- Guards the outer side and part of the top of a rubber track on a firefighting robot. It keeps mud and stones off and rocks with the track unit.
- Datum: the unit's pivot axis at the track's middle. u outward, v aft, w up, in mm.
- The track runs round (−400, −20) at radius 178 and (342, −58) at radius 140. Its outer edge is at u = 125, and it can float sideways by 4.5.
- Three posts end at u = 133, with M10 threads at (v, w) = (−111, −6), (5, −118) and (207, −5).
- A 30 mm square tube, 380 long, is welded behind it. It is centred at (180, −44) and rises 12° aft.
- It must come off for access to the wheels and the pivot's grease point.
- 40 a year.

The cover takes knocks from stones and kerbs, so I use 3 mm S355, which dents later than plain sheet. It is laser-cut and folded at a 6 mm inside radius.

Its inner face lies on the posts at u = 133. That leaves 8 mm to the track, and 3.5 mm when the track floats fully outward.

The side rises to a bevel, which leads 36 mm inward and 58 mm up to a fender. The fender reaches u = −25 and so covers the outer part of the track. A 20 mm rim is turned down along the front of bevel and fender to stiffen the leading edge.

The tail runs to v = 587, well past the last post at 207. The welded tube supports that overhang.

Three 11 mm holes take the M10 screws, so the cover comes off from outside.

The model, in build123d:

```python
"""Right front cover.

The corners are given in the robot's coordinates for the left side: x outward from the robot's middle, y aft, z up. The
brief's datum lies there at (670, -517, 198). The finished solid is mirrored, so outward is -x, and its origin is the
front end of the sharp edge between side and bevel, at u = 136, v = -68, w = 145.
"""

import math
from build123d import *

X = Vector(1, 0, 0)
CUT = Mode.SUBTRACT
CLEAR = {3: 3.4, 4: 4.5, 5: 5.5, 6: 6.6, 8: 9, 10: 11, 12: 13.5, 16: 17.5}


def facing(point, up, x=None):
    return Plane(origin=Vector(point), x_dir=x, z_dir=up)


def discs(centres, d, z0, z1, plane=Plane.XY, mode=Mode.ADD):
    with BuildSketch(plane.offset(z0)) as sketch:
        with Locations(*centres):
            Circle(d / 2)
    extrude(sketch.sketch, amount=z1 - z0, dir=plane.z_dir, mode=mode)


def holes(centres, d, z0, z1, plane=Plane.XY):
    discs(centres, d, z0, z1, plane, CUT)


def sides(corners):
    return list(zip(corners, corners[1:] + corners[:1]))


def normal_of(corners):
    return sum(((a - corners[0]).cross(b - corners[0]) for a, b in sides(corners)), Vector()).normalized()


def shared(a, b, corners):
    """The number of that side of a facet which runs along the edge a-b."""
    way = (b - a).normalized()
    for k, ends in enumerate(sides(corners)):
        lo, hi = sorted((p - a).dot(way) for p in ends)
        if all((p - a).cross(way).length < 0.01 for p in ends) and min(hi, (b - a).length) - max(lo, 0) > 1:
            return k


class Sheet:
    """A folded sheet, by the corners of its outer facets in the product. The first facet looks toward out; each other
    one is folded off an earlier one. Edges that only meet are butted for welding. Its origin is its first corner."""

    def __init__(self, t, out, *facets, radius=None, butts_on=None):
        self.t, self.radius, self.origin = t, radius or t, Vector(facets[0][0])
        self.facets, self.folds = [], []
        for k, given in enumerate(facets):
            corners = [Vector(p) - self.origin for p in given]
            if k == 0:
                flipped = normal_of(corners).dot(out) < 0
            else:
                parent, edge, a, b = next((j, e, a, b) for j, f in enumerate(self.facets) for e, (a, b) in enumerate(sides(f)) if shared(a, b, corners) is not None)
                p, q = sides(corners)[shared(a, b, corners)]
                flipped = (q - p).dot(b - a) > 0
            self.facets.append(corners[::-1] if flipped else corners)
            if k:
                self.folds.append((parent, edge, k, shared(a, b, self.facets[k])))
        self.others = [[p + butts_on.origin - self.origin for p in f] for f in butts_on.facets] if butts_on else []

    def setback(self, k, edge):
        """How far the flat of facet k ends short of its sharp edge."""
        (a, b), up = sides(self.facets[k])[edge], normal_of(self.facets[k])
        for j, other in enumerate(self.facets + self.others):
            if j != k and shared(a, b, other) is not None:
                angle = math.atan2(normal_of(other).dot((b - a).normalized().cross(up)), normal_of(other).dot(up))
                if any((k, edge) in (f[:2], f[2:]) for f in self.folds):
                    return (self.radius + self.t * (angle > 0)) * math.tan(abs(angle) / 2)
                if angle > 1.58:
                    return self.t * math.tan(angle / 2) + SEAM_GAP / 2
                if j < k or j >= len(self.facets) and abs(angle) > 0.01:
                    return self.t * math.sin(max(angle, 0)) + SEAM_GAP
        return 0

    def flat(self, k):
        up, lines = normal_of(self.facets[k]), []
        for edge, (a, b) in enumerate(sides(self.facets[k])):
            way = (b - a).normalized()
            lines.append((a + up.cross(way) * self.setback(k, edge), way))
        return [p + u * ((q - p).cross(v).dot(up) / u.cross(v).dot(up)) for (p, u), (q, v) in zip(lines[-1:] + lines, lines)]

    def own(self, plane):
        """A plane of the product, as the piece has it."""
        return facing(plane.origin - self.origin, plane.z_dir, plane.x_dir)

    def place(self, side=1):
        return Pos(side * self.origin.X, self.origin.Y, self.origin.Z)


SEAM_GAP = 0.2


def fold(sheet):
    """Extrudes each facet inward, and the section of each bend along its line."""
    flats = [sheet.flat(k) for k in range(len(sheet.facets))]
    ups = [normal_of(f) for f in sheet.facets]
    extrude(Face(Wire.make_polygon(flats[0])), amount=sheet.t, dir=-ups[0])
    for parent, edge, child, child_edge in sheet.folds:
        (a, b), ends = sides(flats[parent])[edge], sides(flats[child])[child_edge]
        way = (b - a).normalized()
        lo, hi = sorted((p - a).dot(way) for p in ends)
        lo, hi = max(lo, 0), min(hi, (b - a).length)
        sense = 1 if ups[child].dot(way.cross(ups[parent])) > 0 else -1
        centre = a + way * lo - ups[parent] * (sheet.radius + sheet.t if sense > 0 else -sheet.radius)
        rays = [ups[parent] * sense, (ups[parent] + ups[child]).normalized() * sense, ups[child] * sense]
        inner, outer = ([centre + ray * r for ray in rays] for r in (sheet.radius, sheet.radius + sheet.t))
        section = Wire([Edge.make_three_point_arc(*inner), Edge.make_line(inner[2], outer[2]), Edge.make_three_point_arc(*outer[::-1]), Edge.make_line(outer[0], inner[0])])
        extrude(Face(section), amount=hi - lo, dir=way)
        extrude(Face(Wire.make_polygon(flats[child])), amount=sheet.t, dir=-ups[child])


def pierce(sheet, plane, centres, d):
    holes(centres, d, -sheet.t - 1, sheet.t + 1, sheet.own(plane))


def spot(plane, x, y, z=0):
    return plane.from_local_coords((x, y, z))


def side_plane(x):
    """Upright and lengthwise: its coordinates are the product's y and z."""
    return Plane.YZ.offset(x)


SKIN = 3
PIVOT_Y = {1: -517, -1: 607}
PIVOT_Z = 198
COVER_X = 806  # 8 clear of the track, whose horns let it float by 4.5
COVER_POSTS = {1: [(-111, -6), (5, -118), (207, -5)], -1: [(-111, -6), (-125, -118), (-225, -28)]}
COVER_RIM = 20


def track_cover(side, eave, crest, edge):
    """A side, whose first two corners lie on the fold, a bevel and a fender, both with a rim in front; crest and edge: the ends of the fender's two long sides."""
    (y0, z0), (y1, z1) = side[:2]

    def up(x, y):
        return Vector(x, y, z0 + (z1 - z0) * (y - y0) / (y1 - y0) + eave)

    def rim(facet, relief):
        way, inward = (facet[-1] - facet[0]).normalized(), -normal_of(facet) * COVER_RIM
        a, b = facet[0] + way * relief[0], facet[-1] - way * relief[1]
        return [a, b, b + inward, a + inward]

    ridge = [up(COVER_X - 36, y) for y in crest]
    bevel, fender = [Vector(COVER_X, y0, z0), Vector(COVER_X, y1, z1), *reversed(ridge)], [*ridge, up(645, edge[1]), up(645, edge[0])]
    return Sheet(SKIN, X, [(COVER_X, *p) for p in side], bevel, fender, rim(bevel, (20, 20)), rim(fender, (20, 8)), radius=6)


FRONT_COVER = track_cover([(-585, 343), (70, 297), (-35, 223), (-435, 52), (-675, 52), (-715, 242), (-718, 300)], 58, (-495, 70), (-560, 0))


def make_left_front_cover():
    with BuildPart() as p:
        fold(FRONT_COVER)
        pierce(FRONT_COVER, side_plane(COVER_X), [(PIVOT_Y[1] + v, PIVOT_Z + w) for v, w in COVER_POSTS[1]], CLEAR[10])
    return p.part


def flipped(plane, z=0):
    """The same x, the opposite normal."""
    return facing(spot(plane, 0, 0, z), -plane.z_dir, plane.x_dir)


with BuildPart() as p:
    add(make_left_front_cover())
    mirror(about=Plane.YZ, mode=Mode.REPLACE)

result = p.part
```
